- Carries the front idler of a rubber track, and passes the track's tension to a sliding tube behind it.
- Datum: middle of the idler's axle; x forward, y along the axle, z up.
- Idler: 260 mm diameter, hub 60 mm wide. Each side needs 10 mm more for a spacer. The axle stands still and has an M10 thread in each end.
- Sliding tube: 40 x 40 mm steel, weldable, centred on y 0, z 0, front face at x -150.
- A beam's top lies at z -22.5; the part slides over it through 50 mm.
- Load: 3 kN rearward on the axle.
- Mud, stones and water.
- Two per mower: 800 a year.

Hub and spacers take 80 mm, so the piece is a U of that inside width with the sliding tube welded to its back. One bent bar avoids two corner welds in the load path.

I use 40 x 12 S235 flat bar, bent at 12 mm inside radius. It stands 40 mm high like the tube, and clears the beam by 2.5 mm. The back's inner face lies 138 mm behind the axle, which leaves 8 mm to the idler.

Each arm pushes with 1.5 kN, 26 mm outside the tube's edge. That bends the back with 39 N m; on 960 mm³ it gives 41 MPa.

Both arms are drilled 11 mm in line after bending, so the axle lies square. They run 20 mm past the axle, and its bolts draw them onto the spacers.

The model, in FreeCAD:

```python
"""Idler fork."""

import FreeCAD as App
import Part
from FreeCAD import Vector

BEND_RADIUS = {1.5: 2, 3: 4, 4: 12, 6: 8, 8: 10, 12: 12}  # inside radius on the brake, by thickness
CLEAR = {3: 3.4, 4: 4.5, 5: 5.5, 6: 6.6, 8: 9, 10: 11, 12: 13, 16: 17}  # clearance holes, by thread
IDLER_L = 60
WHEEL_ROOM = 10  # from hub to wall: a wheel set slides in with 0.3 a side, and its bolts draw the walls onto the spacers
FORK_T, FORK_H, FORK_REACH, FORK_TIP = 12, 40, 150, 20
FORK_GAP = IDLER_L + 2 * WHEEL_ROOM


def rounded_block(x_min, x_max, width, height, radius):
    """A block centred on the X axis, with its two upright edges at x_min rounded."""
    block = Part.makeBox(x_max - x_min, width, height, Vector(x_min, -width / 2, -height / 2))
    edges = [e for e in block.Edges
             if abs(e.CenterOfMass.x - x_min) < 0.001 and abs(e.CenterOfMass.z) < 0.001]
    return block.makeFillet(radius, edges)


half = FORK_GAP / 2 + FORK_T
radius = BEND_RADIUS[FORK_T]
outside = rounded_block(-FORK_REACH, FORK_TIP, 2 * half, FORK_H, radius + FORK_T)
inside = rounded_block(-FORK_REACH + FORK_T, FORK_TIP + 1, FORK_GAP, FORK_H + 2, radius)
hole = Part.makeCylinder(CLEAR[10] / 2, 2 * half + 2, Vector(0, -half - 1, 0), Vector(0, 1, 0))
fork = outside.cut(inside).cut(hole)

result = fork
Part.show(result)
```
